The drive electronics in a robot's wrist joint sit under a cap, and dust and splashes must not get in between cap and housing. Both have a round wall, 77 mm outside and 69 mm inside, and both are cut off at 13° from square. Screwed down onto hard stops, they leave a parallel gap of 1.35 mm, with only three screws to close it. The cap comes off often during experiments. Design the seal for that gap; fifteen are needed a year.

Three screws can't press a hard seal evenly round the whole rim, so I use soft closed-cell foam, 2 mm thick. The stops squeeze it to 1.35 mm, about a third, which takes up the roughness of both faces at little force and lets the foam spring back after each opening.

A round wall cut at 13° shows an elliptical face, longer by 1 / cos 13° = 1.026. A circular ring would hang over the edge in one direction and miss it in the other. So both outlines are ellipses: 78.4 x 76.4 mm outside, 71.2 x 69.4 mm inside. That keeps the foam 0.3 mm back from the outer edge and 0.2 mm from the bore, with about 3.5 mm of width to seal on.

It is cut flat from sheet by laser, with no tool to pay for, and glued to the housing, so it stays put when the cap is lifted.

CAD program (CadQuery, mm):

```python
"""Small gasket."""

import math
import cadquery as cq

d = 77
room_d = 69
SEAM_SLANT = 13
GASKET_T = 2

stretch = 1 / math.cos(math.radians(SEAM_SLANT))
gasket = (
    cq.Workplane("XY")
    .ellipse(stretch * (d / 2 - 0.3), d / 2 - 0.3)
    .ellipse(stretch * (room_d / 2 + 0.2), room_d / 2 + 0.2)
    .extrude(GASKET_T)
)

result = gasket
```
